On the rear of a servo motor's stator, a ring must insulate twelve teeth, 4.2 mm wide, from their coils and hold the coils' 24 pins; the winding works from a 325 V bus at about 110 °C. Measured from the stack's rear face, the pins are 0.8 mm thick with barbs, reach from 3.75 to 11.75 mm and stand at radius 15.4 mm, 7.5° either side of each tooth; a wiring board lies at 9.75 mm, the slot liners end at 2 mm, the coils begin 16.5 mm from the axis, and a 28 mm bearing must pass through, while the 31 mm stator bore must stay clear for the first 1.5 mm. A yoke, whose inner flats lie 24.6 mm from the axis, is pushed over the teeth from the front at 200 °C and must stop level with the stack; 20,000 rings are needed yearly.

The pins have to fit between the passing bearing and the coils, a band only about 2.5 mm wide. I mould the ring in PBT-GF30 V0, which insulates, resists flame and stays stiff at the winding's temperature. Contact with the hot yoke is brief, but needs a trial.

- The bore is 31 mm for the first 2 mm, then narrows to 28.6 mm. The bearing passes with 0.3 mm all round, and the pins gain wall.
- The ring is 6.75 mm high, so each pin is pressed 3 mm deep into its hole. The holes are 0.8 mm wide, like the pins' shanks, so that only the barbs bite. A shank would stretch a 0.7 mm hole by 14%, while PBT-GF30 breaks at about 2.5%, so the walls of about 0.6 mm would crack.
- Six posts, 3 mm high, carry the board clear of the wire wrapped round the pins.
- Twelve noses, 0.8 mm thick, cover the teeth's ends. They reach 26 mm from the axis, 1.4 mm past the yoke's flats, and so stop it.
- The noses' edges have a 0.6 mm radius where the coils bend round them.

The flat underside is the parting face, and the upper walls have 0.6° of draft.

CAD program (FreeCAD, mm):

```python
"""Rear insulator. Lies on the stack with z = 0, and carries the coils' pins and the connection board."""

import math
import FreeCAD as App
import Part
from FreeCAD import Vector

RIB_DRAFT = 0.6
SLOTS = 12
STATOR_BORE = 31
TOOTH_W = 4.2
TOOTH_SEAT = 16.3
BRIDGE_W = 2.4
LINER_CUFF = 2
NOSE_T = 0.8
NOSE_R = 0.6
REAR_NOSE = 26
REAR_INSULATOR_H = 6.75
REAR_INSULATOR_ID = 28.6
POST_W, POST_H, POST_R, POSTS = 1.5, 3, 15.4, 6  # carry the connection board
PIN_HOLE = 0.8  # as wide as the pins' shanks, so that only their barbs bite
PIN_SUNK = 3
PIN_R = 15.4
PIN_ANGLE = 90 / SLOTS


def polar(radius, angle):
    return radius * math.cos(math.radians(angle)), radius * math.sin(math.radians(angle))


def turned(point, angle):
    c, s = polar(1, angle)
    return point[0] * c - point[1] * s, point[0] * s + point[1] * c


def repeated(corners, count):
    return [Vector(*turned(c, 360 * k / count), c[2]) for k in range(count) for c in corners]


def slope(angle):
    return math.tan(math.radians(angle))


def slot_lip():
    """Where a tooth's shoe ends, in the frame of the slot beside it."""
    c, s = polar(1, 180 / SLOTS)
    return (TOOTH_SEAT - BRIDGE_W / 2 * s) / c


COIL_PINS = [[polar(PIN_R, 360 * k / SLOTS + side * PIN_ANGLE) for side in (1, -1)] for k in range(SLOTS)]  # start, end


def shoe_ring(z, inset=0):
    """The ring of tooth shoes; its corners are cut off, so that the potting resin, poured round the winding later, reaches the slots' mouths."""
    half = turned((slot_lip(), -BRIDGE_W / 2), 180 / SLOTS)[1]
    points = repeated([(TOOTH_SEAT - inset, -half, z), (TOOTH_SEAT - inset, half, z)], SLOTS)
    return Part.makePolygon(points + points[:1])


def insulator_nose(end):
    half, root = TOOTH_W / 2, TOOTH_SEAT - 0.3
    nose = Part.makeBox(end - root, TOOTH_W, NOSE_T, Vector(root, -half, 0))
    corners = [e for e in nose.Edges if e.CenterOfMass.z > NOSE_T - 0.01 and abs(e.CenterOfMass.y) > half - 0.01]
    return nose.makeFillet(NOSE_R, corners)


nose, top, taper = insulator_nose(REAR_NOSE), REAR_INSULATOR_H, (REAR_INSULATOR_H - LINER_CUFF) * slope(RIB_DRAFT)

insulator = Part.Face(shoe_ring(0)).extrude(Vector(0, 0, LINER_CUFF))
insulator = insulator.fuse(Part.makeLoft([shoe_ring(LINER_CUFF), shoe_ring(top, taper)], True, True))
insulator = insulator.cut(Part.makeCylinder(STATOR_BORE / 2, LINER_CUFF))
insulator = insulator.cut(Part.makeCone(REAR_INSULATOR_ID / 2, REAR_INSULATOR_ID / 2 + taper, top - LINER_CUFF, Vector(0, 0, LINER_CUFF)))

noses = [nose.rotated(Vector(0, 0, 0), Vector(0, 0, 1), 360 * k / SLOTS) for k in range(SLOTS)]
posts = [Part.makeCylinder(POST_W / 2, POST_H, Vector(*polar(POST_R, 180 / SLOTS + 360 * k / POSTS), top)) for k in range(POSTS)]
insulator = insulator.multiFuse(noses + posts).removeSplitter()

holes = [Part.makeCylinder(PIN_HOLE / 2, PIN_SUNK, Vector(*p, top - PIN_SUNK)) for pins in COIL_PINS for p in pins]
insulator = insulator.cut(holes)

result = insulator
Part.show(result)
```
